A drawing robot steers by counting its wheels' steps, so its two tyres must not creep on their rims and must touch the paper at a well-defined distance apart. Each rim is 32 mm across and 4 mm wide, between flanges 33.4 mm across. The axle stands 18 mm above the paper, and up to 0.5 mm more is acceptable. A tyre carries at most 5.7 N and drives with 1.3 N, on dry paper indoors. It is fitted by hand, without glue. The yearly number is 100,000.

Natural rubber grips paper well and stretches over the flange by hand. It is pressed in a compression mould from a weighed charge.

The ring is moulded 2.5 % smaller than the rim, at 31.2 mm inside. With a modulus of about 2.5 MPa and a section of 8.7 mm², the stretch gives 0.56 N of tension. Around the rim that presses with 2π × 0.56 = 3.5 N. At a friction of 0.7 it holds 2.4 N at the rim. The 1.3 N of drive acts further out, at the tread, so at the rim it comes to 1.3 × 18.35 / 16 = 1.5 N. The grip is more than that, even before the robot's weight helps.

The 4 mm width fills the groove, so the flanges keep the tyre in place sideways. The tread is crowned by 0.7 mm, which puts the contact at mid-width and keeps the distance between the wheels steady.

It is 36 mm across as moulded and about 36.7 mm when stretched. That raises the axle by 0.35 mm, within the allowance.

The part in FreeCAD (millimetres):

```python
"""Tyre."""

import FreeCAD as App
import Part
from FreeCAD import Vector

WHEEL_D = 36
TYRE_W = 4
RIM_D = 32
TYRE_STRETCH = 0.025

# Drawn as moulded; stretched on the rim it is 0.7 larger
r, w = RIM_D / 2 * (1 - TYRE_STRETCH), TYRE_W / 2
sides = Part.makePolygon([
    Vector(WHEEL_D / 2 - 0.7, 0, -w),
    Vector(r, 0, -w),
    Vector(r, 0, w),
    Vector(WHEEL_D / 2 - 0.7, 0, w),
])
tread = Part.Arc(
    Vector(WHEEL_D / 2 - 0.7, 0, w),
    Vector(WHEEL_D / 2, 0, 0),
    Vector(WHEEL_D / 2 - 0.7, 0, -w),
).toShape()
profile = Part.Face(Part.Wire(sides.Edges + [tread]))

result = profile.revolve(Vector(0, 0, 0), Vector(0, 0, 1), 360)
Part.show(result)
```
